Thin side panels cover the pump bay of a field robot. Each needs one fixing point near its lower edge, carried from the steel pump deck.

- Datum: the deck's top at its outer edge.
- At deck level, the panel's inner face is 20 mm outside the edge. Going up, it leans outward by 16.3 degrees.
- An M6 × 12 screw comes through the 1.5 mm panel, square to it, 66 mm above the deck.
- Branches may press on the panel with 200 N at the screw.
- The bay is wet with spray and is washed down.
- Left and right sides are mirror images; one part for both is wanted.
- 600 a year.

The bracket has to turn from a level deck to a leaning panel, so it is a strip with a single bend. One leg lies 26 mm onto the deck for welding and reaches 20 mm past its edge. The other follows the panel's inner face, so the screw pulls the sheet flat.

I use 6 mm S235. An M6 thread then has one diameter of engagement, and no nut is needed behind the panel. The leg ends 16 mm above the screw.

The strip is 50 mm wide. With 200 N acting about 75 mm from the deck's edge, the moment there is 15 N m. Its section modulus is 50 × 6² / 6 = 300 mm³, so the stress is 50 MPa.

The hole is in the middle of the width. Turned by 180 degrees, the same piece fits the other side. It is laser-cut, bent and tapped. Bare S235 would rust in the spray, so the bracket is painted together with the deck after welding, with its thread plugged.

The part in FreeCAD (millimetres):

```python
"""Panel bracket, for the side where x points outward; z points up.

The brief's datum, the deck's top at its outer edge, is at x = 280, z = 493. The strip's width is centred on y = 0.
"""

import FreeCAD as App
import Part
from FreeCAD import Vector

HULL_Z = (178, 485)
PLATE_T = 8
SILL_Z = 494
KNUCKLE_X = 400
KNUCKLE_Z = 830
REAR_SILL_X = 302
PUMP_DECK_T = PLATE_T
FLOOR_X = 280
STRIP_T = 6
PUMP_DECK_Z = HULL_Z[1] + PUMP_DECK_T
PANEL_T = 1.5
PANEL_SCREW = (608, 559)


def bore(d, place, way, deep=12.0):
    """A cylinder along a direction through a place, reaching deep to both sides."""
    return Part.makeCylinder(d / 2, 2 * deep, place - way * deep, way)


def rounded(solid, corner, radius):
    """The solid with its edge across the strip at a corner rounded."""
    edges = [e for e in solid.Edges if e.CenterOfMass.distanceToPoint(corner) < 1e-3]
    return solid.makeFillet(radius, edges)


# The side panel's slope, and its normal pointing out
up = Vector(KNUCKLE_X - REAR_SILL_X, 0, KNUCKLE_Z - SILL_Z).normalize()
out = Vector(0, 1, 0).cross(up)

screw = Vector(REAR_SILL_X, 0, SILL_Z) + up * ((PANEL_SCREW[1] - SILL_Z) / up.z)
inside = screw - out * PANEL_T
tip = inside + up * 16
foot = inside + up * ((PUMP_DECK_Z - inside.z) / up.z)

# The strip's section, with the bend's inner corner above the foot
end = Vector(FLOOR_X - 26, 0, PUMP_DECK_Z)
inner = foot + (Vector(0, 0, 1) - out) * (STRIP_T / (1 - out.z))
points = [end, foot, tip, tip - out * STRIP_T, inner, end + Vector(0, 0, STRIP_T)]
section = Part.Face(Part.makePolygon(points + points[:1]))

strip = section.translated(Vector(0, -25, 0)).extrude(Vector(0, 50, 0))
strip = rounded(strip, foot, 2 * STRIP_T)
strip = rounded(strip, inner, STRIP_T)

result = strip.cut(bore(6, inside, out))
Part.show(result)
```
